A 2 kg camera turret hangs in a drone's nose on four rubber mounts. This part joins the turret to the mounts. Its datum is the turret's vertical axis, at the level of the mounts' upper faces.

- Mounts: 15 mm across, at 64 mm to each side and 64 mm fore and aft of the axis, each with an M4 stud pointing up 10 mm.
- Turret: a flange 72 mm across, whose upper face lies at the datum level. It has four M3 threads on a 64 mm circle, at 45 degrees to the fore-and-aft line.
- Above the flange, the turret's body continues upward, 56 mm across.
- Load: 80 N downward, which is the turret at 3.8 g.
- Screws and nuts are fitted from above.
- 60 a year.

Flange and mounts share one level, so a flat plate can lie on both. I laser-cut it from 3 mm 6061-T6, with every hole made in the same cut.

A 146 mm square with 9 mm corners reaches the four studs, which pass 4.5 mm holes. The turret's body rises through a 56.3 mm hole in the middle, and four 3.4 mm holes take the flange's screws.

Between the mounts the plate does little work, so a 96 mm arc bites 27 mm into each side. What is left is four arms, 36.9 mm wide at the narrowest. One arm carries 20 N, and the mount is 24 mm beyond that waist: 480 N mm on a section modulus of 55 mm3 is 9 MPa. The stress peaks nearer the flange, 46 mm from the mount, where the arm is 47.6 mm wide: 920 N mm on 71 mm3 is 13 MPa, still far below the alloy's yield of about 240 MPa. The plate stays stiff and leaves the movement to the rubber.

CAD program (FreeCAD, mm):

```python
"""Isolator plate. z = 0 is the middle of its thickness, 1.5 mm above the datum, on which its lower face lies."""

import math
import FreeCAD as App
import Part
from FreeCAD import Vector

SIDES = (-1, 1)  # left, right
CLEAR = {2.5: 2.9, 3: 3.4, 4: 4.5, 5: 5.5, 6: 6.6}
HOUSING_BOLTS = 32
PLATE_T = 3
TURRET_MOUNT = 64


def polar(radius, count=4, start=45):
    return [(radius * math.cos(a), radius * math.sin(a)) for k in range(count) for a in [math.radians(start + 360 * k / count)]]


def plate(side, radius, thickness):
    """A flat piece, even about z = 0."""
    box = Part.makeBox(side, side, thickness, Vector(-side / 2, -side / 2, -thickness / 2))
    corners = [e for e in box.Edges if abs(e.CenterOfMass.z) < 0.01 and abs(e.Length - thickness) < 0.01]
    return box.makeFillet(radius, corners)


def circles(points, d):
    return [Part.makeCylinder(d / 2, PLATE_T + 2, Vector(x, y, -PLATE_T / 2 - 1)) for x, y in points]


TURRET_MOUNTS = [(a * TURRET_MOUNT, b * TURRET_MOUNT) for a in SIDES for b in SIDES]

cuts = circles(polar(TURRET_MOUNT + 30, start=0), 96)
cuts += circles([(0, 0)], 56.3)
cuts += circles(polar(HOUSING_BOLTS), CLEAR[3])
cuts += circles(TURRET_MOUNTS, CLEAR[4])

result = plate(2 * TURRET_MOUNT + 18, 9, PLATE_T).cut(cuts)
Part.show(result)
```
